At the end of a helicopter drone's boom, one piece has to carry the tail motor and the pitch servo's shelf, and keep the tail blades off the ground in a tail-low landing.

Measure from the tail shaft, aft and up positive:

- motor: 10 mm pilot, four M3 on a 25 mm circle at 45°
- two boom clamps: M4 at -95 and -50, each 22.5 above and below the shaft
- servo shelf: M3 at (-52.5, -35.5) and (1.5, -35.5)

Motor and clamps sit on the inner face, the shelf on the outer. The tail rotor sweeps a radius of 180 mm in a plane 46 mm outside the outer face. The ground is 340 mm below the shaft. Peak thrust is 28 N along the shaft. It lives outdoors, and we build 100 a year.

Motor, clamps and shelf all bolt to parallel faces, so a single flat plate joins them without a bracket. It is laser-cut from 3 mm 7075 and anodised.

Thrust bends the plate between the shaft and the nearer clamp: 28 N × 50 mm = 1.4 N m. With over 90 mm of width left there after the holes, that is about 10 MPa, so most of the strength remains for knocks.

Below the shaft the plate narrows into a spur that slopes aft and ends 196 mm down. This is 16 mm lower than the blades reach, so the spur meets the grass first, and still hangs 144 mm above level ground.

A long window lightens the spur, and another lies between the clamps. The outline's corners are rounded to 7 mm. The pilot hole has 0.4 mm of play, and the screws have normal clearance holes.

CAD program (CadQuery, mm):

```python
"""Tail fin. x runs aft and y up, from the tail shaft."""

import cadquery as cq

SIDES = (1, -1)
CLEAR = {2.5: 2.9, 3: 3.4, 4: 4.5, 5: 5.5}  # ISO 273 medium

SERVO_AXIS = 9.5
SERVO_ARM_Z = 16
SERVO_ARM_T = 5
SERVO_PLATE_T = 6
CLAMP_X = 22.5
TAIL_CLAMP_Y = (1105, 1150)
TAIL_Y = 1200
FIN_T = 3
FIN_OUTLINE = [(-105, 30), (0, 30), (26, 14), (26, -44), (8, -70), (44, -196), (14, -196), (-62, -54), (-105, -30)]  # about the tail shaft
FIN_WINDOW = [(-48, -54), (2, -54), (-2, -70), (27, -174), (20, -174)]
TAIL_MOTOR_PILOT = 10
TAIL_MOTOR_CIRCLE = 25
TAIL_SERVO_ARM = 16
TAIL_RING_BALL = 20
TAIL_SERVO_PLATE_PITCH = 54

servo_y = -TAIL_RING_BALL - SERVO_ARM_Z - SERVO_ARM_T / 2 + SERVO_PLATE_T / 2
servo = [(-TAIL_SERVO_ARM - SERVO_AXIS + s * TAIL_SERVO_PLATE_PITCH / 2, servo_y) for s in SIDES]

plan = cq.Sketch().polygon(FIN_OUTLINE + FIN_OUTLINE[:1]).vertices().fillet(7)
window = cq.Sketch().polygon(FIN_WINDOW + FIN_WINDOW[:1]).vertices().fillet(3)
clamp_window = (
    cq.Workplane("XY", origin=(sum(TAIL_CLAMP_Y) / 2 - TAIL_Y, 0, 0))
    .rect(26, 36)
    .extrude(FIN_T)
    .edges("|Z")
    .fillet(6)
)

result = (
    cq.Workplane("XY")
    .placeSketch(plan)
    .extrude(FIN_T)
    .faces(">Z")
    .workplane(origin=(0, 0, 0))
    .pushPoints([(0, 0)])
    .hole(TAIL_MOTOR_PILOT + 0.4)
    .pushPoints(servo)
    .hole(CLEAR[3])
    .polarArray(TAIL_MOTOR_CIRCLE / 2, 45, 360, 4)
    .hole(CLEAR[3])
    .pushPoints([(y - TAIL_Y, s * CLAMP_X) for y in TAIL_CLAMP_Y for s in SIDES])
    .hole(CLEAR[4])
    .cut(clamp_window)
    .cut(cq.Workplane("XY").placeSketch(window).extrude(FIN_T))
)
```
